A servo motor's rear bearing and encoder both hang on this part, which meets the housing at z = 0 (positive to the rear, x right seen from behind). The housing has a 93 JS7 bore, M4 threads at (44.5, −26) and quarter turns, and a 4 mm dowel at (46.4, 18) standing 5 mm out; a 40 × 12 bearing with 180 N radial load slides at z = −5.5 to 6.5, a 150 N wave spring 2 mm high sits behind it, and a 15 mm shaft neck passes through. A cover with a 78 H8 bore, 82 mm outside, starts at z = 12, lands at z = 17 on M4 screws at radius 33 and 45°, and must prise off; an encoder strap lies at z = 17 on M3 screws at (±31.5, 0), and the heads of two more screws under it, at (0, ±16.8), reach forward to z = 14.9. Leads come in at radius 43 and z = −10 and arch to z = 4.2 at radius 33 to 38, 13 mm screw heads pass at radius 57.5 and 45°, coolant must stay out, and 20,000 are needed a year.

Two centred joints and a bearing pocket in one piece suit an A380 die casting with turned seats.

- Spigots of 92.99 and 77.92 mm, each 5 mm long, centre the shield and the cover. Each has an O-ring groove.
- The bearing seat is 40.02 mm, so the outer ring slides under the spring. An O-ring in the seat keeps it from turning. The pocket's floor at z = 8.5 gives the spring its 2 mm.
- The room round the bearing boss goes as deep as that floor. It leaves a 3.5 mm wall and space for the leads; eight ribs, only 4 mm high, stay behind them.
- On the encoder side a recess down to z = 12 clears the strap's screw heads, and pads at z = 17 carry the threads.
- The M4 heads sink 4.5 mm into the rear face, outside the cover.
- The outline is a cross on a 100 mm round core, which lets the mounting screws pass.
- Two notches, 8 mm wide and 1.5 mm deep, take a blade under the cover's rim.

The part in build123d (millimetres):

```python
"""Rear shield."""

import math
from build123d import *

FRAME = 100
REAR_SHIELD_AT = 100
COVER_AT = 112
STOCK = 0.8  # machining stock on the die castings
DRAFT = 1
INNER_DRAFT = 2
CAST_FILLET = 0.6
LEAD_IN = 0.5
EDGE_BREAK = 0.4  # on the faced edges that a hand meets
CAST_BREAK = STOCK + EDGE_BREAK  # a chamfer that is cast through the stock, so that the facing cut leaves the edge broken
SPIGOT = 5
SHIELD_PLAY = 0.01  # a transition fit, which centres each shield in the housing within 0.02
COVER_PLAY = 0.08  # H8/e8
ROOM_CHAMFER = 1.2  # inside the housing spigot's end: it keeps the edge off the phase leads
GLAND_W, GLAND_DEPTH = 2, 1.2
DOWEL_D, DOWEL_L = 4, 10
CLEARANCE = {2: 2.2, 2.5: 2.9, 3: 3.4, 4: 4.5, 5: 5.5}
REAR_BEARING = (17, 40, 12)  # 6203
REAR_BEARING_AT = 94.5
SEAT_GLAND_DEPTH = 1.3  # an O-ring in each main bearing's seat keeps the outer ring from creeping in the warm aluminium
WAVE_SPRING = (39.6, 3.3, 0.6, 2)  # its 150 N outweigh the rated 98 N of thrust and the rotor's 13 N
FRONT_SCREW = (45.5, 27.5)
RIB_W, RIBS, REAR_RIB_H = 2, 8, 4
CORNER_CORE_D, SIDE_CORE_D, SIDE_CORE = 6.5, 3.9, (46.4, 18)  # cores that thin the shields' corners
ARM_W, ARM_R, CORE_D, ROOT_R = 64, 3, 100, 1.5
REAR_SPIGOT_D = 93
REAR_SCREW = (44.5, -26)
REAR_T = COVER_AT - REAR_SHIELD_AT
REAR_FLOOR = REAR_BEARING_AT + REAR_BEARING[2] + WAVE_SPRING[3] - REAR_SHIELD_AT
REAR_ROOM_D, REAR_BOSS_D, REAR_BOSS_H, REAR_CORED, SHAFT_HOLE_D = 86.5, 47, 6, 8, 16
COUNTERBORE_D, COUNTERBORE_DEPTH = 7.5, 4.5
COVER_SPIGOT_D, COVER_ROOM_D, PAD_D = 78, 70.5, 8.5
COVER_SCREW_R, TETHER_SCREW_R = 33, 31.5
PRY_W, PRY_DEPTH, PRY_IN = 8, 1.5, 39.3  # two notches take a blade under the cover's rim


def polar(radius, angle):
    return radius * math.cos(math.radians(angle)), radius * math.sin(math.radians(angle))


def turned(point, angle):
    """A point of an outline, turned about the axis; it keeps its corner radius."""
    c, s = polar(1, angle)
    return (point[0] * c - point[1] * s, point[0] * s + point[1] * c, *point[2:])


def pattern(points, count):
    return [turned(p, k * 360 / count) for k in range(count) for p in points]


def lean(height, angle):
    return height * math.tan(math.radians(angle))


def outline(points, plane=Plane.XY):
    """A closed outline; a third number rounds that corner."""
    with BuildSketch(plane) as sketch:
        Polygon(*[p[:2] for p in points], align=None)
        for x, y, radius in (p for p in points if len(p) == 3):
            fillet(sketch.vertices().sort_by_distance((x, y, 0))[0], radius)
    return sketch.sketch


def section(points):
    return outline(points, Plane.XZ)


def to_axis(profile):
    """The section between the axis and a profile."""
    return section([(0, profile[0][1]), *profile, (0, profile[-1][1])])


def ring(inner_d, outer_d, start, end):
    return section([(inner_d / 2, start), (outer_d / 2, start), (outer_d / 2, end), (inner_d / 2, end)])


def drilled(d, depth, thread=None):
    """A blind hole down from z = 0 with the drill's point; thread is (size, depth)."""
    top = [(thread[0] / 2, 0), (thread[0] / 2, -thread[1]), (d / 2, -thread[1])] if thread else [(d / 2, 0)]
    with BuildPart() as hole:
        revolve(section([(0, 0), *top, (d / 2, -depth), (0, -depth - lean(d / 2, 20))]), Axis.Z)
    return hole.part


def spigot(d, root, way, play):
    """A spigot's profile from its end to its root, with a lead-in."""
    r, end = (d - play) / 2, root + way * SPIGOT
    return [(r - LEAD_IN, end), (r, end - way * LEAD_IN), (r, root)]


def room_mouth(d, root, way):
    """The chamfer inside a spigot's end; it runs on into the room."""
    end, run_out = root + way * SPIGOT, 0.3
    return [(d / 2 + ROOM_CHAMFER, end), (d / 2 - run_out, end - way * (ROOM_CHAMFER + run_out))]


def chamfered(mouth):
    return section([*mouth, (mouth[1][0], mouth[0][1])])


def gland(d, root, way):
    """The O-ring groove of a spigot as floor diameter, start and end."""
    middle = root + way * (SPIGOT - LEAD_IN) / 2
    return d - 2 * GLAND_DEPTH, middle - GLAND_W / 2, middle + GLAND_W / 2


def seat_gland(bearing, start):
    """The O-ring groove in the middle of a bearing's seat, as floor diameter, start and end."""
    middle = start + bearing[2] / 2
    return bearing[1] + 2 * SEAT_GLAND_DEPTH, middle - GLAND_W / 2, middle + GLAND_W / 2


FRONT_SCREWS = pattern([FRONT_SCREW], 4)
REAR_SCREWS = pattern([REAR_SCREW], 4)
FRONT_DOWEL, REAR_DOWEL = (SIDE_CORE[0], -SIDE_CORE[1]), SIDE_CORE
DOWEL_DEPTH, DOWEL_SLIP_D = DOWEL_L / 2 + 1.5, DOWEL_D + 0.2
COVER_SCREWS = pattern([polar(COVER_SCREW_R, 45)], 4)
TETHER_SCREWS = pattern([(TETHER_SCREW_R, 0)], 2)


def skimmed(profile, way):
    """What the lathe takes off one end of a casting: its end face, the profile, and the flange behind it."""
    beyond = profile[0][1] + way * 2 * STOCK
    return section([(0, profile[0][1]), *profile, (FRAME, profile[-1][1]), (FRAME, beyond), (0, beyond)])


def ribbed(room, boss_d, foot, height, first_angle=0):
    """The room round a bearing boss, less its radial ribs; a negative height points to the front."""
    with BuildPart() as part:
        revolve(section(room), Axis.Z)
        with BuildSketch(Plane((0, 0, foot), x_dir=(1, 0, 0), z_dir=(0, 0, height))):
            with PolarLocations(boss_d / 2 - 2, RIBS, first_angle):
                Rectangle(boss_d / 2, RIB_W + 2 * lean(abs(height), INNER_DRAFT), align=(Align.MIN, Align.CENTER))
        extrude(amount=abs(height), taper=INNER_DRAFT, mode=Mode.SUBTRACT)
        fillet(part.edges(Select.NEW), CAST_FILLET)
    return part.part


def cast_spigot(d, root, end):
    """A spigot as cast, with stock, draft and a fillet at its root."""
    return to_axis([(d / 2 + 0.4, end), (d / 2 + 0.6, root, CAST_FILLET), (d / 2 + 1.25, root), (d / 2 + 1.25, root - math.copysign(1, end - root))])


def corner_cores(face, depth, screws, size, spare):
    """Tapered pins from a shield's joint face: they thin its corners, and lead the drills for screws and dowel."""
    with BuildPart() as part:
        with BuildSketch(Plane.XY.offset(face)):
            with Locations(*pattern([FRONT_DOWEL, REAR_DOWEL], 4)):
                Circle(SIDE_CORE_D / 2)
            with Locations(*spare):
                Circle(CORNER_CORE_D / 2)
            with Locations(*screws):
                Circle(CLEARANCE[size] / 2 - 0.15)
        extrude(amount=depth, taper=2.5)
        fillet(part.edges().group_by(Axis.Z)[-1 if depth > 0 else 0], CAST_FILLET)
    return part.part


def body_outline(plane=Plane.XY):
    """A cross on a round core: the corners are relieved for the mounting bolts."""
    with BuildSketch(plane) as sketch:
        Circle(CORE_D / 2)
        Rectangle(FRAME - 2 * ARM_R, FRAME - 2 * ARM_R, mode=Mode.INTERSECT)
        RectangleRounded(FRAME, ARM_W, ARM_R)
        RectangleRounded(ARM_W, FRAME, ARM_R)
        fillet([v for v in sketch.vertices() if abs(math.hypot(v.X, v.Y) - CORE_D / 2) < 0.01], ROOT_R)
    return sketch.sketch


REAR_SPIGOT = spigot(REAR_SPIGOT_D, 0, -1, SHIELD_PLAY)
REAR_GLAND = gland(REAR_SPIGOT_D, 0, -1)
COVER_SPIGOT = spigot(COVER_SPIGOT_D, REAR_T, 1, COVER_PLAY)
COVER_GLAND = gland(COVER_SPIGOT_D, REAR_T, 1)
REAR_SEAT_GLAND = seat_gland(REAR_BEARING, REAR_BEARING_AT - REAR_SHIELD_AT)
REAR_MOUTH = room_mouth(REAR_ROOM_D, 0, -1)
REAR_SEAT_R = REAR_BEARING[1] / 2 + 0.01  # G6: the outer ring slides
REAR_BEARING_BORE = [(REAR_SEAT_R + LEAD_IN, -REAR_BOSS_H), (REAR_SEAT_R, LEAD_IN - REAR_BOSS_H), (REAR_SEAT_R, REAR_FLOOR),
                     (SHAFT_HOLE_D / 2, REAR_FLOOR), (SHAFT_HOLE_D / 2, REAR_T + 1)]


def rear_hollows():
    """The ribbed room round the bearing boss, and the cores in the joint face."""
    boss = -REAR_BOSS_H - STOCK
    slope = lean(REAR_FLOOR - boss, INNER_DRAFT)
    room = [(REAR_BOSS_D / 2, boss), (REAR_BOSS_D / 2 + slope, REAR_FLOOR, 1.5), (REAR_ROOM_D / 2 - slope, REAR_FLOOR, 1.5), (REAR_ROOM_D / 2, boss)]
    with BuildPart() as part:
        add(ribbed(room, REAR_BOSS_D, REAR_FLOOR, -REAR_RIB_H, 180 / RIBS))
        add(corner_cores(-STOCK, REAR_CORED + STOCK, REAR_SCREWS, 4, FRONT_SCREWS))
    return part.part


def rear_shield_casting():
    front, rear, boss = -SPIGOT - STOCK, REAR_T + SPIGOT + STOCK, -REAR_BOSS_H - STOCK
    core = REAR_SEAT_R - 0.4
    with BuildPart() as part:
        extrude(body_outline(Plane.XY.offset(-STOCK)), amount=REAR_T + 2 * STOCK)
        draft(part.faces() - part.faces().filter_by(Plane.XY), Plane.XY.offset(-STOCK), DRAFT)
        chamfer(part.faces().sort_by(Axis.Z)[-1].edges(), CAST_BREAK)
        # Spigots for the housing and the cover, and the bearing boss
        revolve(cast_spigot(REAR_SPIGOT_D, -STOCK, front), Axis.Z)
        revolve(cast_spigot(COVER_SPIGOT_D, REAR_T + STOCK, rear), Axis.Z)
        revolve(to_axis([(REAR_BOSS_D / 2, boss), (REAR_BOSS_D / 2 + 1, 0)]), Axis.Z)
        add(rear_hollows(), mode=Mode.SUBTRACT)
        # Room under the encoder, which leaves pads for the screws of cover and tether
        with BuildSketch(Plane.XY.offset(rear)):
            Circle(COVER_ROOM_D / 2)
            with Locations(*COVER_SCREWS, *TETHER_SCREWS):
                Circle(PAD_D / 2, mode=Mode.SUBTRACT)
            fillet(vertices(), 1.5)
        extrude(amount=REAR_T - rear, taper=3, mode=Mode.SUBTRACT)
        fillet(part.faces().filter_by(Plane.XY).filter_by_position(Axis.Z, REAR_T - 0.01, REAR_T + 0.01).edges(), 0.8)
        # Cored bore and screw recesses
        revolve(to_axis([(core, boss), (core - 0.5, REAR_FLOOR - 0.5, 0.6), (SHAFT_HOLE_D / 2 - 0.4, REAR_FLOOR - 0.5),
                       (SHAFT_HOLE_D / 2 - 0.6, REAR_T)]), Axis.Z, mode=Mode.SUBTRACT)
        with BuildSketch(Plane.XY.offset(REAR_T + STOCK)):
            with Locations(*REAR_SCREWS):
                Circle(COUNTERBORE_D / 2 + 0.2)
        extrude(amount=-COUNTERBORE_DEPTH - STOCK, taper=INNER_DRAFT, mode=Mode.SUBTRACT)
    return part.part


with BuildPart() as part:
    add(rear_shield_casting())
    for cut in (ring(REAR_BOSS_D + 4, FRAME, -SPIGOT - STOCK, -SPIGOT), ring(0, FRAME, -REAR_BOSS_H - STOCK, -REAR_BOSS_H),
                section([*REAR_SPIGOT, (FRAME, 0), (FRAME, -SPIGOT)]), to_axis(REAR_BEARING_BORE), skimmed(COVER_SPIGOT, 1),
                chamfered(REAR_MOUTH), ring(0, *REAR_SEAT_GLAND),
                ring(REAR_GLAND[0], FRAME, *REAR_GLAND[1:]), ring(COVER_GLAND[0], FRAME, *COVER_GLAND[1:])):
        revolve(cut, Axis.Z, mode=Mode.SUBTRACT)
    with BuildSketch(Plane.XY.offset(REAR_T)):
        with PolarLocations(PRY_IN + PRY_W, 2, 90):
            SlotCenterToCenter(PRY_W, PRY_W)
    extrude(amount=-PRY_DEPTH, mode=Mode.SUBTRACT)
    with Locations(*REAR_SCREWS):
        Hole(CLEARANCE[4] / 2)
    with Locations(*COVER_SCREWS):
        Hole(4 / 2)
    with Locations(*TETHER_SCREWS):
        Hole(3 / 2)
    with Locations(Pos(*REAR_DOWEL) * Rot(X=180)):
        add(drilled(DOWEL_SLIP_D, DOWEL_DEPTH), mode=Mode.SUBTRACT)

result = part.part
```
